Design the roof of a pole-mounted steel cabinet that stands in rain and snow. It must throw water clear of the door, the side latches and the back. It never has to come off; 1,000 a year.

Take the top edge of the cabinet's back, mid-width, as datum (mm):
- The cabinet is 300 wide. Its top edges climb at 10° to a ridge 127 forward and 22 up, then fall at 26° to the front wall, 150 forward and 11 up.
- The pole's surface stands 10 behind the back.
- Two rails across the back hold the cabinet to the pole. They stand 15 out, and the upper one's top is 78 below the datum.
- The door's front face is 166 forward and its top edge 20 below the datum. It swings outward and must pass under the roof.
- Latches stand 19 proud of the right wall.
- A stop button, sealed to IP65, stands 39 proud of the left wall.
- A daylight sensor with an M12 thread sits 114 left and 63 forward, with its nut inside.

Water has to drip off outside the door, the latches and the back's sheet, so the overhangs come first. At 344 mm wide the roof stands 22 mm past each wall and covers the 19 mm latches. The stop button reaches 17 mm beyond it, and relies on its own seal. Its nose ends 14 mm ahead of the door. At the back only 10 mm is free, so it reaches 6 mm and leaves 4 mm to the pole. Drops from there land on the upper rail, 65 mm below the lip, and its rounded edge leads them to the back. So the roof keeps the back clear only down to that rail, and misses the need below it. The seam between that rail's top and the back must be sealed before painting, with a bead that slopes outward, so the water runs off over the rail's outer edge.

One sheet of 1.2 mm DC01 steel makes it, laser-cut and bent, with no seam across the top. The main face is 135 mm long at 10°, and the nose 59 mm at 26°, to match the walls.

Front and rear edges turn plumb for 13 mm, so drops fall there and don't creep back underneath. The front lip ends about 5 mm above the door's top edge, which lets the door swing. Two gables close the sides and stiffen the sheet.

The sensor's hole is 12.2 mm, cut in the flat.

CAD program (CadQuery, mm):

```python
"""Cabinet roof, drawn upside down: the main face's outer side lies on z = 0, and the lips and gables point to +z.

The origin is mid-width on the rear edge, 6 mm behind the datum; y runs forward, up the 10 degree slope.
"""

import math
import cadquery as cq

EDGE_BREAK = 0.3
CAB_T = 1.2
ROOF_W = 344
ROOF_TOP, ROOF_RISE, ROOF_NOSE, ROOF_FALL, ROOF_LIP = 135, 10, 59, 26, 13
LIGHT_SENSOR_AT = (-114, 70)  # across, and up the roof
K_FACTOR = 0.38


def sin(degrees):
    return math.sin(math.radians(degrees))


def cos(degrees):
    return math.cos(math.radians(degrees))


def tan(degrees):
    return math.tan(math.radians(degrees))


def polar(radius, angle, centre=(0, 0)):
    return centre[0] + radius * cos(angle), centre[1] + radius * sin(angle)


def allowance(t, angle=90):
    return math.radians(angle) * (t + K_FACTOR * t)


def setback(t, angle=90):
    """From a bend line to the outer corner of the bend."""
    return 2 * t * tan(angle / 2) - allowance(t, angle) / 2


def plumb(corner):
    return polar(ROOF_LIP, 90 + ROOF_RISE, corner)


t, gap = CAB_T, allowance(CAB_T) / 2 + 0.3
rear_angle, ridge_angle, lip_angle = 90 - ROOF_RISE, ROOF_RISE + ROOF_FALL, 90 - ROOF_FALL
rear, ridge = setback(t, rear_angle), ROOF_TOP - setback(t, ridge_angle)
nose = polar(ROOF_NOSE, ridge_angle, (ROOF_TOP, 0))
relief = 2 * t + 0.3  # from an outer corner to just past its bend
wide = ROOF_W / 2 - t - 0.6
narrow = ROOF_W / 2 - relief

# Rear lip, top, sloping nose and front lip, as one bent section
outer = [(0, 0), (ROOF_TOP, 0), nose]
inner = [
    polar(t / cos(rear_angle / 2), 90 - rear_angle / 2, outer[0]),
    polar(t / cos(ridge_angle / 2), 90 + ridge_angle / 2, outer[1]),
    polar(t / cos(lip_angle / 2), 90 + ridge_angle + lip_angle / 2, outer[2]),
]
rear_end, front_end = plumb((0, 0)), plumb(nose)
section = [
    rear_end,
    *outer,
    front_end,
    polar(t, 180 + ROOF_RISE, front_end),
    *inner[::-1],
    polar(t, ROOF_RISE, rear_end),
]
sheet = cq.Workplane("YZ").polyline(section).close().extrude(wide, both=True)
for corners, radius in ((outer, 2 * t), (inner, t)):
    for corner in corners:
        sheet = sheet.edges(cq.selectors.NearestToPointSelector((0, *corner))).fillet(radius)

# Behind the nose the sheet is narrower, to clear the gable bends
nose_start = polar(gap + setback(t, ridge_angle), ridge_angle, (ROOF_TOP, 0))
trim = (
    cq.Workplane(cq.Plane((0, *nose_start), (1, 0, 0), (0, cos(ridge_angle), sin(ridge_angle))))
    .pushPoints([(-narrow - 5, 0), (narrow + 5, 0)])
    .rect(10, 400)
    .extrude(-200)
)
sheet = sheet.cut(trim)

# Gables, each with its bend along the side of the top
side = ROOF_W / 2
centre = (side - 2 * t, 2 * t)
bend = (
    cq.Workplane("XZ", origin=(0, rear + gap, 0))
    .moveTo(narrow, 0)
    .lineTo(side - 2 * t, 0)
    .threePointArc(polar(2 * t, -45, centre), (side, 2 * t))
    .lineTo(side, relief)
    .lineTo(side - t, relief)
    .lineTo(side - t, 2 * t)
    .threePointArc(polar(t, -45, centre), (side - 2 * t, t))
    .lineTo(narrow, t)
    .close()
    .extrude(-(ridge - rear - 2 * gap))
)
gable = (
    cq.Workplane("YZ", origin=(side - t, 0, 0))
    .polyline([(0, relief), rear_end, front_end, nose, (ROOF_TOP + relief / tan(ridge_angle), relief)])
    .close()
    .extrude(t)
    .union(bend)
)
body = sheet.union(gable).union(gable.mirror("YZ"))


def is_thickness(edge):
    return abs(edge.Length() - t) < 0.001


# Break the edges all round the rim of the sheet
body = (
    body.faces()
    .filter(lambda face: any(is_thickness(edge) for edge in face.Edges()))
    .edges()
    .filter(lambda edge: not is_thickness(edge))
    .chamfer(EDGE_BREAK)
)

light_sensor = cq.Workplane("XY").center(*LIGHT_SENSOR_AT).circle(12.2 / 2).extrude(t)
result = body.cut(light_sensor)
```
